Empty tape leaves a chip feeder, drops down the front of the cabinet and has to turn forward and up to a waste reel. Please design what it turns round.

The datum is the left face of an 8 mm bracket plate. The plate has an M8 thread right through it, on a level axis 65 mm ahead of the cabinet's front; the door there is 3 mm thick. It lies flush with that front and swings out on a hinge 130 mm left of the datum and 5 mm ahead of the front, until it meets the plate's 36 mm round end, about the thread, at 19°. The 16 mm tape runs to the left of the plate. Its middle is 78 mm from the plate at the feeder and 65 mm at the reel, and it may wander sideways in between.

The waste reel pulls with 2.4 N at most. The tape is empty and may bend to a 12 mm radius. It moves slowly, in steps. One per machine, 100 machines a year.

With 2.4 N of pull and slow steps, the tape can simply slide, so the guide is a fixed bar without bearings. The two strands together load it with less than 5 N.

A 30 mm diameter gives a 15 mm bend, above the 12 mm allowed, and stays 65 - 15 = 50 mm clear of the shut door. When it is opened, the door meets the plate first and stops just under 6 mm short of the bar. At the feeder the tape's outer edge is 78 + 8 = 86 mm from the plate. The bar is 112 mm long, which leaves 26 mm for wandering.

A 9 mm hole runs through it for one long M8 screw into the plate's thread. With 112 mm of bar and 8 mm of plate, a 120 mm screw fills the thread exactly. The bar's wide end face keeps it square to the plate.

It is 6061 bar stock, sawn, then faced, chamfered 1 mm and drilled. The outside stays as drawn, and black anodising gives the tape a hard surface to slide on.

CAD program (build123d, mm):

```python
"""Spent tape guide, drawn standing on end: z is the axis of the plate's thread, which lies level in the machine. Either end may meet the plate."""

from build123d import *

UP = (0, 0, 1)
CUT = Mode.SUBTRACT
CLEARANCE = {2.5: 2.9, 3: 3.4, 4: 4.5, 5: 5.5, 6: 6.6, 8: 9}
SPENT_ROLL = (30, 112)


def rods(d, length, points, way=UP, mode=Mode.ADD):
    """Cylinders that start at the points and run that way."""
    with Locations(*(Plane(p, z_dir=way) for p in points)):
        Cylinder(d / 2, length, align=(Align.CENTER, Align.CENTER, Align.MIN), mode=mode)


def disc(d, z, mode=Mode.ADD):
    """A cylinder on the z axis, between two heights."""
    rods(d, abs(z[1] - z[0]), [(0, 0, min(z))], UP, mode)


size = SPENT_ROLL
bore = CLEARANCE[8]

with BuildPart() as roll:
    disc(size[0], (0, size[1]))
    chamfer(roll.edges().filter_by(GeomType.CIRCLE), 1)
    disc(bore, (0, size[1]), CUT)

result = roll.part
```
